Two plates, 40 a year, hang from a wafer stage's carriage and guide it along the near side of a granite base. From that side at bench level (x from the plate's middle, y towards the operator, z up), each holds two air pads, 25 mm across and 13 mm thick, at x ±35, z 32, on M8 x 0.75 studs with lock rings of 17 x 4 mm, and four magnets at x ±28 and ±42, z 60, which pull 100 N together and whose gap to the base is set with M4 screws from outside. The carriage's frame ends at y 8 with M4 threads at x ±16, ±30 and ±44, z 90; the table's edge, at y 7, must stay free to turn, 3 mm hoses come down to the pads, and an M8 eye lifts the carriage.

The pads are 13 mm thick, but the frame's face is only 8 mm from the granite. I let the pads into the plate by 6 mm, which leaves 1 mm behind them. In the middle the recess extends upwards to make room for the hoses.

This sets the thickness: 6 mm of recess, 6 mm of thread for the stud, or eight turns, and 4 mm to sink the lock ring make 16 mm. Strength does not decide it. The magnets pull 28 mm above the pads, which gives about 100 x 28 / 2,100 = 1.3 MPa through the magnets' holes.

Each magnet has a clearance hole for a screw that pulls it, between two threaded holes for screws that push, so its gap can be set and locked. The inner face is flat at y 8 and stays 1 mm off the table.

The plate is 100 x 105 mm, milled from 6061-T6 and anodised. An M8 hole 18 mm deep in the top edge takes the eye.

The part in FreeCAD (millimetres):

```python
"""Side plate, from the middle of its inner lower edge, which lies at y 8, z 11 in the brief. Here y points away from the operator."""

import FreeCAD as App
import Part
from FreeCAD import Vector

UP = Vector(0, 0, 1)
NEAR = Vector(0, -1, 0)
BOTH = (-1, 1)

METRIC = {3: (0.5, 3.4, 6.2, 5.5, 2.5), 4: (0.7, 4.5, 8.2, 7, 3), 5: (0.8, 5.5, 10, 8.5, 4),
          6: (1, 6.6, 11, 10, 5), 8: (1.25, 9, 14, 13, 6)}
BED_H = 70
BAR_W = 20
GUIDE_D = 25
GUIDE_Z = 32
GUIDE_X = 35
STUD_M = 8
RING_T = 4
RING_SEAT = 18
JACK = 7.5
SIDE_PULL_SINK = 5
SIDE_L, SIDE_T, SIDE_H, SIDE_Z, SIDE_RECESS = 100, 16, 105, 11, 6
SIDE_HOLES = [Vector(s * x, -SIDE_T, 79) for s in BOTH for x in (16, 30, 44)]
SIDE_PULLS = [Vector(s * x, -SIDE_T, BED_H - BAR_W / 2 - SIDE_Z) for s in BOTH for x in (28, 42)]
GUIDE_HOLES = [Vector(s * GUIDE_X, -SIDE_T, GUIDE_Z - SIDE_Z) for s in BOTH]


def edges_along_y(box):
    return [e for e in box.Edges if abs(e.Vertexes[0].Y - e.Vertexes[1].Y) > 1e-6]


def slot(length, width, z, depth):
    """A slot along x, sunk from y = 0; its length is between the centres."""
    x, r = length / 2, width / 2
    outline = Part.Wire([
        Part.LineSegment(Vector(-x, 0, z - r), Vector(x, 0, z - r)).toShape(),
        Part.Arc(Vector(x, 0, z - r), Vector(x + r, 0, z), Vector(x, 0, z + r)).toShape(),
        Part.LineSegment(Vector(x, 0, z + r), Vector(-x, 0, z + r)).toShape(),
        Part.Arc(Vector(-x, 0, z + r), Vector(-x - r, 0, z), Vector(-x, 0, z - r)).toShape(),
    ])
    return Part.Face(outline).extrude(Vector(0, -depth, 0))


def rounded_block(width, height, radius, z, depth):
    """A block with rounded corners, standing on z and sunk from y = 0."""
    box = Part.makeBox(width, depth, height, Vector(-width / 2, -depth, z))
    return box.makeFillet(radius, edges_along_y(box))


def holes(part, mouths, d, depth, out=NEAR):
    """Holes from their mouths into the piece, against the direction out."""
    return part.cut([Part.makeCylinder(d / 2, depth, mouth, -out) for mouth in mouths])


def screw_holes(part, mouths, m, depth, head=0):
    """Clearance holes, counterbored so deep for the head."""
    part = holes(part, mouths, METRIC[m][1], depth)
    if head:
        part = holes(part, mouths, METRIC[m][2], head)
    return part


def jacks(pulls):
    """The two push screws beside a magnet's pull screw."""
    return [pull + UP * (s * JACK) for pull in pulls for s in BOTH]


side = Part.makeBox(SIDE_L, SIDE_T, SIDE_H, Vector(-SIDE_L / 2, -SIDE_T, 0))
side = side.makeChamfer(1, edges_along_y(side))

# room for the pads and their hoses
recess = slot(2 * GUIDE_X, GUIDE_D + 2, GUIDE_Z - SIDE_Z, SIDE_RECESS).multiFuse([
    rounded_block(48, 24, 5, GUIDE_Z - SIDE_Z, SIDE_RECESS),
    rounded_block(40, 48, 5, GUIDE_Z - SIDE_Z, SIDE_RECESS),
]).removeSplitter()
side = side.cut(recess)

side = screw_holes(side, SIDE_HOLES, 4, SIDE_T, 7)
side = screw_holes(side, SIDE_PULLS, 4, SIDE_T, SIDE_PULL_SINK)
side = holes(side, jacks(SIDE_PULLS), 4, SIDE_T)
side = holes(side, GUIDE_HOLES, STUD_M, SIDE_T)
side = holes(side, GUIDE_HOLES, RING_SEAT, RING_T)
side = screw_holes(side, [Vector(24, -SIDE_T, 66)], 4, SIDE_T, 7)  # spare hole
side = holes(side, [Vector(0, -SIDE_T / 2, SIDE_H)], 8, 18, UP)  # for an eye that lifts the carriage alone

result = side.removeSplitter()
Part.show(result)
```
